Design the plate that carries a small four-rotor racer; 100 a year. Datum: plate centre, x forward.

- Motors on top at (±55, ±65), each with four M2 screws on a 12 mm circle. A 4 mm shaft clip projects below.
- A speed controller, 12.5 x 31 mm, lies 32.5 mm inboard of each motor on a line 18° off y, leaning towards the centre. Motor screws sit 45° off that line.
- Flight controller: M3 on a 30.5 mm square, heads flush below.
- Battery below, 34 mm wide. Its 15 x 1 mm strap rises at y = ±12.5, x = 0.
- Tail board: tongue 7.6 x 1.6 mm, across x = -47.2.
- Camera: slot 10 x 2 mm across x = 51; 2 mm holes at (53, ±9.3).
- Cable ties at (±21.5, ±12.5).

One motor position takes 47 N downward in a crash. Soldered boards lie on the plate, so it must not conduct.

The plate must insulate and survive 47 N at a corner, so I rout it in one piece from 3.2 mm glass-epoxy laminate. Only the four M3 countersinks need a second operation.

Each arm follows its controller's 18° line. It is about 22 mm wide at the root, where the blow gives 47 x 53 / (21.7 x 3.2² / 6) = 67 MPa, and about 13 mm near the motor, where the moment is small. A 60 mm radius joins the two widths on the inner edge. Slot ends raise the stress locally, so a drop test must confirm the root.

Motor pads are 18.5 mm across, which leaves 2.1 mm outside the 2.2 mm screw holes. A 5.5 mm centre hole clears the shaft clip.

The strap slots are 17 x 2 mm, so the strap slides freely. Other slots are also 2 mm wide, and notches have 1.2 mm radii, so one small cutter can do them all. The nose has an 11 x 19 mm window, and the sides have four slotted tabs.

The part in CadQuery (millimetres):

```python
"""Frame plate."""

import cadquery as cq

PLATE_T = 3.2
MOTOR_X, MOTOR_Y, ARM_LEAN, MOTOR_PAD_D = 55, 65, 18, 18.5
BODY_HALF, END_HALF, NOSE, TAIL = 18, 12.5, 56, 52
TAB_FROM, TAB_TO, TAB_HALF, TAB_SLOT, TAB_SLOT_Y = 12, 23, 22, 7, 19.5
ARM_INNER = [(25.5, BODY_HALF), (38.5, 35), (47.5, 62)]
ARM_OUTER = [(60.5, 61.5), (46.5, END_HALF)]
ARM_SWEEP_R, PAD_BLEND_R, CORNER_R, NOTCH_R = 60, 6, 3, 1.2
SLOT_W, SLOT_Y, STRAP_SLOT, TIE_SLOT, TIE_SLOT_X = 2, 12.5, 17, 6, 21.5
WINDOW, WINDOW_X = (11, 19), 40.5
TONGUE_SLOT, NOSE_SLOT_X = 10, 51
NOSE_HOLE_D, NOSE_HOLE = 2, (53, 9.3)
CLIP_HOLE_D, M2_CLEAR, M3_CLEAR, M3_SINK = 5.5, 2.2, 3.2, 5.5
MOUNT_PCD = 12
FC_HOLES = 30.5
BUZZER = (22, 12, 1.6)
BUZZER_X = -48
CORNERS = {"front left": (1, 1), "front right": (1, -1), "rear right": (-1, -1), "rear left": (-1, 1)}


def plate_quarter(end):
    """One arm with its share of the body, which ends at x = end."""
    tab = [(TAB_TO, BODY_HALF), (TAB_TO, TAB_HALF), (TAB_FROM, TAB_HALF), (TAB_FROM, BODY_HALF)]
    outline = [(0, 0), (end, 0), (end, END_HALF), *ARM_OUTER[::-1], *ARM_INNER[::-1], *tab, (0, BODY_HALF)]
    pad = cq.Workplane("XY").center(MOTOR_X, MOTOR_Y).circle(MOTOR_PAD_D / 2).extrude(PLATE_T)
    quarter = cq.Workplane("XY").polyline(outline).close().extrude(PLATE_T).union(pad)
    blends = [(ARM_INNER[1], ARM_SWEEP_R), (ARM_INNER[2], PAD_BLEND_R), (ARM_OUTER[0], PAD_BLEND_R),
              (ARM_OUTER[1], NOTCH_R), ((end, END_HALF), CORNER_R), (ARM_INNER[0], NOTCH_R), *((p, NOTCH_R) for p in tab)]
    for near, radius in blends:
        corner = cq.selectors.NearestToPointSelector((*near, PLATE_T / 2))
        quarter = quarter.edges("|Z").edges(corner).fillet(radius)
    return quarter


front, rear = plate_quarter(NOSE), plate_quarter(TAIL).mirror("YZ")
plate = front.union(rear).mirror("XZ", union=True)

window = (
    cq.Workplane("XY")
    .center(WINDOW_X, 0)
    .rect(*WINDOW)
    .extrude(PLATE_T)
    .edges("|Z")
    .fillet(NOTCH_R)
)
plate = (
    plate.cut(window)
    .pushPoints([(NOSE_SLOT_X, 0), (BUZZER_X + BUZZER[2] / 2, 0)])
    .slot2D(TONGUE_SLOT, SLOT_W, 90)
    .cutBlind(PLATE_T)
    .pushPoints([(0, SLOT_Y), (0, -SLOT_Y)])
    .slot2D(STRAP_SLOT, SLOT_W)
    .cutBlind(PLATE_T)
    .rarray(2 * TIE_SLOT_X, 2 * SLOT_Y, 2, 2)
    .slot2D(TIE_SLOT, SLOT_W)
    .cutBlind(PLATE_T)
    .rarray(TAB_FROM + TAB_TO, 2 * TAB_SLOT_Y, 2, 2)
    .slot2D(TAB_SLOT, SLOT_W)
    .cutBlind(PLATE_T)
    .pushPoints([(NOSE_HOLE[0], NOSE_HOLE[1]), (NOSE_HOLE[0], -NOSE_HOLE[1])])
    .circle(NOSE_HOLE_D / 2)
    .cutBlind(PLATE_T)
)

motor_holes = (
    cq.Workplane("XY")
    .circle(CLIP_HOLE_D / 2)
    .polarArray(MOUNT_PCD / 2, 45, 360, 4)
    .circle(M2_CLEAR / 2)
    .extrude(PLATE_T)
)
for sx, sy in CORNERS.values():
    turned = motor_holes.rotate((0, 0, 0), (0, 0, 1), sy * (90 - sx * ARM_LEAN))
    plate = plate.cut(turned.translate((sx * MOTOR_X, sy * MOTOR_Y, 0)))

# screw heads lie flush over the battery
plate = (
    plate.faces("<Z")
    .workplane(origin=(0, 0, 0))
    .rarray(FC_HOLES, FC_HOLES, 2, 2)
    .cskHole(M3_CLEAR, M3_SINK, 90)
)

result = plate
```
